Two folding blades have to be carried on top of a drone motor. Datum: the centre of the motor's flat top.

The shaft's head stands there, 16 mm across and 3 high. Around it are four M4 threads on a 31 mm circle, for cap screws with heads 7 mm across and 4 high. The blade pivots are 32 mm to each side. At each, an M5 bolt comes down through a bridge plate, a bush, the blade, and two washers and a disc spring 16 mm across, and reaches 8 mm into your part. The blades swing in over the middle when they fold, so nothing may stand above the pivots' seats.

Each blade pulls outward with 2.1 kN at full speed and lifts 75 N. The motor gives up to 7 N m. Weight counts, because it turns at up to 4,200 rpm. It works in spray and dust. 2,400 a year.

The two pulls oppose each other, so the hub is above all a tie between the pivots. It is milled from 6061-T6 bar, 86 mm long.

A bar 10 mm high runs from pivot to pivot. It is 22 mm wide at the ends, to support the 16 mm springs, and narrows to 13 mm beside the screws so that their heads fit. The heads sit on a base 4 mm thick and end at 8 mm, 2 mm below the blades' seats.

The weakest place is the 16 mm hole that centres the hub on the shaft's head. The bar widens again to 22 mm there, and with the base 116 mm² remain. A straight pull of 2.1 kN would be 18 MPa there, but the blades pull 6.3 mm above the hub's top and so bend it too. The bridge takes half of the pull. The other half enters at the hub's top, 6.4 mm above the centroid of that section, whose modulus is 130 mm³: 9 MPa of pull and 52 MPa of bending make 61 MPa, a quarter of the 240 MPa at which 6061-T6 yields. Without the bridge it would be about 225 MPa, so the rotor must never run without it.

The M5 threads go right through the 10 mm, so the bolts' 8 mm always find full thread.

The part in CadQuery (millimetres):

```python
"""Propeller hub."""

import math
import cadquery as cq

PIVOT_R = 32
HUB_D, HUB_BASE, HUB_H, HUB_BAR, HUB_SEAT_D, HUB_SCREW_R, SHAFT_HEAD = 42, 4, 10, 13, 22, 15.5, 16


def polar(r, angle):
    return r * math.cos(math.radians(angle)), r * math.sin(math.radians(angle))


def both_sides(half):
    return half + [(-p[0], *p[1:]) for p in reversed(half)]


def plate(points, height):
    """A plate through corners (x, y, radius)."""
    body = cq.Workplane("XY").polyline([(x, y) for x, y, r in points]).close().extrude(height)
    for x, y, r in points:
        body = body.edges(cq.selectors.NearestToPointSelector((x, y, height / 2))).fillet(r)
    return body


HUB_SCREWS = [polar(HUB_SCREW_R, a) for a in range(45, 360, 90)]


def quartered(quarter):
    return both_sides([(x, -y, r) for x, y, r in quarter] + quarter[::-1])


HUB_END = PIVOT_R + HUB_SEAT_D / 2
HUB_PLAN = quartered([(15, HUB_D / 2 - 3, 6), (21, HUB_SEAT_D / 2, 4.2), (HUB_END, HUB_SEAT_D / 2, HUB_SEAT_D / 2 - 0.5)])
HUB_TOP_PLAN = quartered([(4, HUB_SEAT_D / 2, 3), (8, HUB_BAR / 2, 4.2), (17, HUB_BAR / 2, 4.2), (24, HUB_SEAT_D / 2, 4), (HUB_END, HUB_SEAT_D / 2, HUB_SEAT_D / 2 - 0.5)])

hub = (
    plate(HUB_PLAN, HUB_BASE)
    .union(plate(HUB_TOP_PLAN, HUB_H))
    .faces(">Z")
    .workplane(origin=(0, 0, HUB_H))
    .hole(SHAFT_HEAD)
    .pushPoints(HUB_SCREWS)
    .hole(4.5)
    .pushPoints([(PIVOT_R, 0), (-PIVOT_R, 0)])
    .hole(5)
)

result = hub
```
